Dry air at up to 50 bar, proof tested at 75, must pass from a heat exchanger to the outlet fitting of a dryer, through a line to be torch brazed at both ends. Both sockets take a 22 mm tube, are 15 mm deep with a 19 mm bore behind, and lie at the same height; with the exchanger socket's mouth as datum, facing rearward, the fitting's mouth is 248 mm to the rear and 150 mm to the left, facing forward. The fitting is pushed on from the rear once the line is in the exchanger's socket. A parallel pipe runs 50 mm to the right, the line will get 9 mm of foam, and 1,000 are needed a year.

The two sockets face each other with their axes 150 mm apart, so the line is an S with two right-angle bends in one plane. One plane means no twist between bends, which makes it easy to bend and to check.

I choose 22 × 1.5 mm copper: it brazes readily by torch and its 19 mm bore continues that of the sockets. Hoop stress at 50 bar is 5 × 20.5 / 3 = 34 MPa in the straights and about 38 MPa where the bends thin the wall. The 75 bar test takes that to 57 MPa, near the yield of annealed copper, so the first pieces need measuring after test.

Bends have 44 mm radius, twice the diameter. The cross leg lies 88 mm behind the exchanger's socket. That leaves 59 mm of straight at the exchanger, 62 in the middle and 131 at the fitting, all above the 44 mm that the bender grips. The cut length is 390 mm.

The model, in FreeCAD:

```python
"""Outlet pipe.

The origin is the tube's end in the exchanger's socket, 15 mm forward of the socket's mouth; +Y is rearward and -X to the left.
"""

import math

import FreeCAD as App
import Part
from FreeCAD import Vector

GALLERY = 25
HX_X, HX_Y = -25, 10  # middle of the heat exchanger's rear face, in the dryer
WET_X, DRY_X = HX_X + GALLERY, HX_X - GALLERY
STUB_L = 22
SOCKET = 15
PORT_Y = 280
PORT_PITCH = 200
OUT_X = WET_X - PORT_PITCH
AIR = (22, 1.5, 44)
REAR_SEAT = HX_Y + STUB_L - SOCKET

d, wall, radius = AIR
cross_x = OUT_X - DRY_X
cross_y = 120 - REAR_SEAT
end_y = PORT_Y + SOCKET - REAR_SEAT

p0 = Vector(0, 0, 0)
p1 = Vector(0, cross_y - radius, 0)
p2 = Vector(-radius, cross_y, 0)
p3 = Vector(cross_x + radius, cross_y, 0)
p4 = Vector(cross_x, cross_y + radius, 0)
p5 = Vector(cross_x, end_y, 0)

# Middle points of the two bends
k = radius * math.sqrt(0.5)
m1 = Vector(-radius + k, cross_y - radius + k, 0)
m2 = Vector(cross_x + radius - k, cross_y + radius - k, 0)

path = Part.Wire([
    Part.LineSegment(p0, p1).toShape(),
    Part.Arc(p1, m1, p2).toShape(),
    Part.LineSegment(p2, p3).toShape(),
    Part.Arc(p3, m2, p4).toShape(),
    Part.LineSegment(p4, p5).toShape(),
])


def sweep_circle(r):
    profile = Part.Wire([Part.makeCircle(r, p0, Vector(0, 1, 0))])
    return path.makePipeShell([profile], True, False)


# Bent tube, with its first point as the origin.
result = sweep_circle(d / 2).cut(sweep_circle(d / 2 - wall))
Part.show(result)
```
